What joins a robot's plastic head dome to the flat plate inside it? Four small brackets, 120 a year, which must let the dome be lifted off with a few screws from outside. From the head's axis and the plate's upper face: an M4 screw comes up through the plate at a radius of 182 mm, and reaches 8 mm above it. The dome is 3 mm thick, with an outer radius of 209 mm at 47 mm height, where it leans in by about 5 degrees. An M4 screw, 10 mm long, enters there square to the skin. The plate ends at a radius of 194 mm. Somebody pulling at the head can put 100 N on one bracket. It is dry inside.

The two screws are nearly at right angles, and the dome's inner face is curved. PA12 powder printing makes that shape in one piece, where a bent sheet bracket would touch the dome at its edges only.

The foot stands on the plate from 172 to 192 mm radius, centred on its screw. From there the body leans outward to a 30 mm tall pad behind the dome screw, and the pad is cut to the dome's inner surface, so tightening doesn't dent the cover.

The piece is 16 mm wide. 100 N at 47 mm gives 4.7 N·m at the foot, and 4,700 / (16 × 20² / 6) = 4.4 MPa, which is low for PA12.

Threads cut in nylon would wear, since the dome comes off for service. Both holes are 5 mm and take M4 brass inserts, 8 mm long, set with heat.

CAD program (FreeCAD, mm):

```python
"""Dome bracket. The head's axis is x = y = 0, and the bracket stands toward -y. z counts from the ground: the plate's upper face is at 1153."""

import math
import FreeCAD as App
import Part
from FreeCAD import Vector

SHEET = 3  # thickness of the head plate
COVER_WALL = 3
DOME_PROFILE = [(213, 1130), (211, 1175), (207, 1225), (202, 1263), (187, 1317), (163, 1362), (130, 1399), (96, 1422), (66, 1436)]  # r, z
HEAD_Z = 1150  # underside of the head plate
HEAD_TOP = HEAD_Z + SHEET
NECK_SCREW_R = 182
DOME_SCREW_Z = 1200


def spline(points):
    curve = Part.BSplineCurve()
    curve.interpolate(points)
    return curve.toShape()


def dome_body(depth=0.0):
    """The head's skin, or the surface that lies so deep under it."""
    line = spline([Vector(r, 0, z) for r, z in DOME_PROFILE])
    points = []
    for k in range(17):
        u = line.getParameterByLength(line.Length * k / 16)
        points.append(line.valueAt(u) + line.tangentAt(u).cross(Vector(0, 1, 0)) * depth)
    rest = Part.makePolygon([points[-1], Vector(0, 0, points[-1].z), Vector(0, 0, points[0].z), points[0]])
    profile = Part.Wire([spline(points)] + rest.Edges)
    return Part.Face(profile).revolve(Vector(0, 0, 0), Vector(0, 0, 1), 360)


def dome_radius(z):
    """Radius and lean (radians) of the head's skin at z."""
    line = spline([Vector(r, 0, h) for r, h in DOME_PROFILE])
    low, high = line.FirstParameter, line.LastParameter
    for _ in range(40):
        mid = (low + high) / 2
        low, high = (mid, high) if line.valueAt(mid).z < z else (low, mid)
    tangent = line.tangentAt(mid)
    return line.valueAt(mid).x, math.atan2(-tangent.x, tangent.z)


def rod(d, start, way, length):
    return Part.makeCylinder(d / 2, length, start, way)


def dome_screw(d, length):
    """From the head's skin inward, along the normal."""
    r, lean = dome_radius(DOME_SCREW_Z)
    return rod(d, Vector(0, -r, DOME_SCREW_Z), Vector(0, math.cos(lean), -math.sin(lean)), length)


outline = [(-NECK_SCREW_R + 10, HEAD_TOP), (-NECK_SCREW_R + 10, HEAD_TOP + 16), (-192, DOME_SCREW_Z + 10), (-215, DOME_SCREW_Z + 10),
           (-215, DOME_SCREW_Z - 10), (-192, HEAD_TOP + 6), (-192, HEAD_TOP)]  # y, z
points = [Vector(-8, y, z) for y, z in outline]
bracket = Part.Face(Part.makePolygon(points + points[:1])).extrude(Vector(16, 0, 0))
bracket = bracket.common(dome_body(COVER_WALL + 0.03))
bracket = bracket.cut(rod(5, Vector(0, -NECK_SCREW_R, HEAD_TOP), Vector(0, 0, 1), 10))
bracket = bracket.cut(dome_screw(5, 13))

result = bracket
Part.show(result)
```
